This upright carries the display, servo and top module of a pupils' desk robot; 5,000 are needed a year. The datum is midway between its two foot screws, on the rail's top; x is right, y back, z up.

- Foot: M4 x 6 screws from below through 2 mm of rail, at y = ±8.
- Top, at z = 100: M4 screws from above at y = ±8, reaching 6.8 mm down.
- Left face, at x = -6: a beam's end, pulled on by M4 x 6 screws from inside the column at y = 8, z = 74 and 90.
- Front face, at y = -15: a bracket on M4 screws at x = 0, z = 58 and 74. Their oblong nuts, 11 x 6 x 3, must not turn, as no spanner reaches them.
- Room: back to y = 20, right to x = 16.
- Loads: 20 N sideways at z = 119.5; screws at 1 N m (1.25 kN).
- Mass: 30 g at most.

Screws arrive from four sides, and two of them are driven from inside, so the column is a shallow tray on end, open to the right. It is 5052 sheet, 2 mm thick, blanked and folded: a 30 mm web, 10 mm deep flanges and a tab at each end. It weighs about 20 g.

The tabs are tapped M4 at ±8 mm. Their 2.9 turns strip at about 2.6 kN, twice the load. Slots 4.2 mm wide run from the web round each bend into the flange, every 16 mm from 10 mm up, and serve both beam and bracket. An oblong nut lies along the column, across a slot; it turns about 12 degrees at most, then its ends meet the bend or the web beside the slot.

The foot's bend is the weak section, 22 mm long between the corner reliefs: 22 x 2² / 6 x 193 / 119.5 = 24 N, against the 20 N asked. Five 8 mm windows lie between the slots.

CAD program (CadQuery, mm):

```python
"""Column, lying on its web: x runs up it, y to the front and z to the right.

The origin is on the web's outer face at mid-height, which is x = -6, y = 0, z = 50 from the brief's datum.
"""

import cadquery as cq

GRID = 8
PITCH = 2 * GRID
M4 = 4
M4_CLEAR = 4.2
SHEET = 2  # a tab takes nearly three turns of M4
BEND_R = SHEET
BEND_OUT = BEND_R + SHEET
BEAM_H = 10
BEAM_END = 10  # end face to the first slot or hole
BEAM_ROW = 6  # web to the holes in flanges and tabs
SEAM = 0.3  # between flange and tab
SEAM_INSET = 2 * (SHEET + SEAM)
TIP_R = 1
WINDOW_D = 8
COLUMN_L = 100
BEAM_W = 30
BEAM_TAB_HOLES = [(-GRID, M4), (0, M4_CLEAR), (GRID, M4)]


def beam_stations(length):
    """Places along a beam of its slots or cross holes."""
    count = round((length - 2 * BEAM_END) / PITCH) + 1
    return [BEAM_END - length / 2 + i * PITCH for i in range(count)]


def beam_windows(length):
    return [x + GRID for x in beam_stations(length)[:-1]]


def bent_web(plane, across, along):
    """Web with a bend up at either side."""
    edge = across / 2
    flat = edge - BEND_OUT
    return (
        cq.Workplane(plane)
        .moveTo(-flat, 0)
        .lineTo(flat, 0)
        .radiusArc((edge, BEND_OUT), -BEND_OUT)
        .lineTo(edge - SHEET, BEND_OUT)
        .radiusArc((flat, SHEET), BEND_R)
        .lineTo(-flat, SHEET)
        .radiusArc((SHEET - edge, BEND_OUT), BEND_R)
        .lineTo(-edge, BEND_OUT)
        .radiusArc((-flat, 0), -BEND_OUT)
        .close()
        .extrude(along / 2, both=True)
    )


def folded_box(length, width):
    """Web on z = 0, flanges standing up and end tabs between them, with a relief at each corner."""
    flat_l, flat_w = length - 2 * BEND_OUT, width - 2 * BEND_OUT
    box = bent_web("YZ", width, flat_l).union(bent_web("XZ", length, flat_w))

    wall_h = BEAM_H - BEND_OUT
    wall_z = (BEND_OUT + BEAM_H) / 2
    flange = cq.Workplane("XY").box(length, SHEET, wall_h).edges("|Y").fillet(TIP_R)
    tab = cq.Workplane("XY").box(SHEET, width - SEAM_INSET, wall_h).edges("|X").fillet(TIP_R)
    for side in (1, -1):
        box = box.union(flange.translate((0, side * (width - SHEET) / 2, wall_z)))
        box = box.union(tab.translate((side * (length - SHEET) / 2, 0, wall_z)))
    return box


length = COLUMN_L
stations = beam_stations(length)

windows = (
    cq.Workplane("XY")
    .pushPoints([(x, 0) for x in beam_windows(length)])
    .circle(WINDOW_D / 2)
    .extrude(SHEET)
)
beam = folded_box(length, BEAM_W).cut(windows)

# Slots run from the web round the bend into the flange.
for side in (1, -1):
    slot_ends = (
        cq.Workplane("XY")
        .pushPoints([(x, side * GRID) for x in stations])
        .circle(M4_CLEAR / 2)
        .extrude(SHEET)
    )
    slots = (
        cq.Workplane("XY")
        .pushPoints([(x, side * (GRID + BEAM_W / 2) / 2) for x in stations])
        .rect(M4_CLEAR, BEAM_W / 2 - GRID)
        .extrude(BEAM_ROW)
    )
    beam = beam.cut(slot_ends).cut(slots)

cross_holes = (
    cq.Workplane("XZ")
    .pushPoints([(x, BEAM_ROW) for x in stations])
    .circle(M4_CLEAR / 2)
    .extrude(BEAM_W / 2, both=True)
)
beam = beam.cut(cross_holes)

for y, diameter in BEAM_TAB_HOLES:
    beam = beam.cut(
        cq.Workplane("YZ")
        .moveTo(y, BEAM_ROW)
        .circle(diameter / 2)
        .extrude(length / 2, both=True)
    )

result = beam
```
